- Leads water and spent nitrogen out of a steel wafer-rinsing bowl into a hose.
- Datum: the front face of the bowl's rear flange, which is 5 mm of 316L.
- Behind the flange lie a spacer and a mounting plate, with 34 mm holes; the plate's rear face is 13 mm from the datum.
- Hose: PVC, 31.8 mm bore, pushed on 26 mm and held by a worm-drive clip 9 mm wide. The clip needs room for a screwdriver.
- Flow: up to 8 L/min of water by gravity, and at other times up to 200 L/min of nitrogen.
- The bowl's trough ends at the flange, and nothing may stand up in the water's way. The flange's hole for this part is 32.1 mm wide, with its centre 14.5 mm above the trough's floor.
- Deionized water, hydrogen peroxide, warm gas.
- One per machine, 200 a year.

A plain piece of tube does this: 316L like the flange, 32 mm outside with a 1.5 mm wall, faced to 50 mm on the lathe. It is welded into the flange with its end flush with the front face, and the lowest point of its bore, 14.5 mm below the centre, is level with the trough's floor, so no rim holds water back.

The outside is 0.2 mm over the hose's bore, a light push fit that the clip tightens. The tube also passes the 34 mm holes with 1 mm all round. Of its length, 13 mm lies in flange, spacer and plate. The other 37 mm takes the 26 mm of hose and leaves 11 mm between hose and plate.

The bore is 29 mm, or 660 mm². Water at 8 L/min would move at only 0.2 m/s in a full bore, and 200 L/min of gas at 5 m/s.

A 0.8 mm chamfer on the rear outer edge leads the hose on.

The model, in build123d:

```python
"""Drain spigot."""

from build123d import *

DRAIN_D = 32
SPIGOT_T = 1.5
SPIGOT_L = 50
DOWN = (Align.CENTER, Align.CENTER, Align.MAX)


def tube(d, bore, length, align=DOWN, edge=0):
    with BuildPart() as ring:
        Cylinder(d / 2, length, align=align)
        Hole(bore / 2)
        if edge:
            chamfer(ring.edges().filter_by(GeomType.CIRCLE), edge)
    return ring.part


with BuildPart() as spigot:
    add(tube(DRAIN_D, DRAIN_D - 2 * SPIGOT_T, SPIGOT_L))
    chamfer(spigot.edges().group_by(Axis.Z)[0].sort_by(SortBy.LENGTH)[-1], 0.8)  # lead-in for the hose

result = spigot.part
```
